The breaker's front needs a flag that shows whether the poles are open or closed. Datum is the flag's pivot, y rearward, z up; x counts from the inner face of the mechanism's left plate.

- Pivot: a fixed 4 mm pin, with 3.8 mm free between that plate and a sleeve.
- Drive: a 6 mm peg on the pole shaft's lever crosses the same gap. It stands at y 40.8, z 36.7 with the poles open and at y 62.1, z 27.0 closed, and gets there in about 60 ms.
- Window in the fascia: x 5 to 23, z 0.5 to 10, inner face at y -38.

Each state must show its own field, and the flag must fill the window in both. It carries only its own weight and the peg's push. The air is at 40 °C and 220 V wiring runs nearby, so it mustn't feed a flame. We need 2,000 a year.

The peg's travel has to become a swing that swaps one field for another. A fork 6.2 mm wide lets the 6 mm peg slide about 13 mm along it and turns the flag 18°. At the blade's radius of 36 mm that is 36 x 0.314 = 11.3 mm, more than the window's 9.5 mm, so the two fields don't overlap.

The window takes in 15° of the blade, and the swing adds 18°. The blade spans 45°, so its ends stay out of sight. It is 30 mm wide behind an 18 mm window and runs 2 mm clear of the fascia.

The arm is 2.5 mm thick to fit the 3.8 mm gap, and its bore is 4.2 mm. Arm, fork and curved blade come out of one injection mould in flame-retardant PC-ABS. The blade thins from 2.5 mm at the arm to 1.9 mm at its far edge, which is the draft that frees it from the mould.

The moulding has one colour, so bare it would look alike in the window in both states. Two fields are therefore pad-printed on the blade's outer face, each 20 mm wide and 11.5 mm high along the curve, centred on the window's width. They meet level with the pivot when the poles are open: O on green above, I on red below. A white ground is printed first, and the green and red leave the O and I bare in it. Each field takes 18.3° of the blade, so it fills the window's 15°, and the two together fit on the blade's 45°.

The model, in CadQuery:

```python
"""Position flag, drawn with the poles open.

X here is the brief's y, Y is its z, and Z is its x, counted from the arm's face 1.2 mm off the plate.
"""

import math
import cadquery as cq


def polar(centre, r, angle):
    return (centre[0] + r * math.cos(math.radians(angle)), centre[1] + r * math.sin(math.radians(angle)))


def heading(a, b):
    return math.degrees(math.atan2(b[1] - a[1], b[0] - a[0]))


def turned(point, centre, angle):
    return polar(centre, math.dist(point, centre), heading(centre, point) + angle)


def elbow(a, ra, b, rb, hand):
    """The pin that two links from a and b share."""
    d = math.dist(a, b)
    return polar(a, ra, heading(a, b) + hand * math.degrees(math.acos((ra ** 2 + d ** 2 - rb ** 2) / (2 * ra * d))))


ORIGIN = (0, 0)
WALL = 2.5  # arm and blade
DRAFT = 0.6
CARRIER_PIVOT, CARRIER_PIN, CARRIER_SWING = (140, 108), (123, 182), 16
POLE_SHAFT = (70, 205)
POLE_ARM = 28
POLE_LINK = 31
CARRIER_PIN_OPEN = turned(CARRIER_PIN, CARRIER_PIVOT, CARRIER_SWING)
POLE_PIN = elbow(POLE_SHAFT, POLE_ARM, CARRIER_PIN_OPEN, POLE_LINK, -1)
POLE_SWING = heading(POLE_SHAFT, elbow(POLE_SHAFT, POLE_ARM, CARRIER_PIN, POLE_LINK, -1)) - heading(POLE_SHAFT, POLE_PIN)
SPRING_EYE = turned(POLE_PIN, POLE_SHAFT, -54)
FLAG_PIVOT, FLAG_R, FLAG_SWING = (8, 150), 36, 18
POSITION_FORK = turned(turned(SPRING_EYE, POLE_SHAFT, POLE_SWING), FLAG_PIVOT, FLAG_SWING)  # where the peg lies in the fork with the poles closed


def flat(pivot):
    """The plane of a flat piece that is sketched in (y, z) and has its origin at its pivot."""
    return cq.Workplane("XY", origin=(-pivot[0], -pivot[1], 0))


def arm(*eyes):
    """Rounds (point, radius), each joined to the next by their tangents: a lever, link or slot."""
    body = cq.Workplane("XY")
    for (a, ra), (b, rb) in zip(eyes, eyes[1:]):
        way, off = heading(a, b), math.degrees(math.acos((ra - rb) / math.dist(a, b)))
        body = body.union(
            flat(FLAG_PIVOT)
            .moveTo(*polar(a, ra, way + off))
            .threePointArc(polar(a, ra, way + 180), polar(a, ra, way - off))
            .lineTo(*polar(b, rb, way - off))
            .threePointArc(polar(b, rb, way), polar(b, rb, way + off))
            .close()
            .extrude(WALL)
        )
    return body


def blade_section(z, start):
    lean = abs(z) * math.tan(math.radians(DRAFT))
    outer, inner = FLAG_R - lean, FLAG_R - WALL + lean
    first, last = start + 2 * lean, start + 45 - 2 * lean
    middle = (first + last) / 2
    return (
        cq.Workplane("XY", origin=(0, 0, z))
        .moveTo(*polar(ORIGIN, outer, first))
        .threePointArc(polar(ORIGIN, outer, middle), polar(ORIGIN, outer, last))
        .lineTo(*polar(ORIGIN, inner, last))
        .threePointArc(polar(ORIGIN, inner, middle), polar(ORIGIN, inner, first))
        .close()
        .val()
    )


def flag(start, low, high, *tail):
    """A curved blade behind its window, on an arm whose tail a pin of the mechanism leads."""
    body = arm((polar(FLAG_PIVOT, FLAG_R - 3.3, start + 38), 3), (FLAG_PIVOT, 4.5), *tail)
    body = body.cut(cq.Workplane("XY").circle(4.2 / 2).extrude(WALL))
    blade = cq.Solid.makeLoft([blade_section(z, start) for z in (low, 0, high)], True)
    return body.union(cq.Workplane(obj=blade))


way = heading(SPRING_EYE, POSITION_FORK)
mouth = polar(POSITION_FORK, 2, way)

# The blade's outer face is pad-printed from Z 2.8 to 22.8: O on green above Y 0, I on red below
part = flag(160, -1, 29, (SPRING_EYE, 5.5), (POSITION_FORK, 5.5))
part = part.cut(arm((polar(SPRING_EYE, -1.5, way), 3.1), (polar(POSITION_FORK, 9, way), 3.1)))
part = part.cut(
    flat(FLAG_PIVOT)
    .moveTo(*polar(mouth, 9, way - 90))
    .threePointArc(polar(mouth, 9, way), polar(mouth, 9, way + 90))
    .close()
    .extrude(WALL)
)

result = part
```
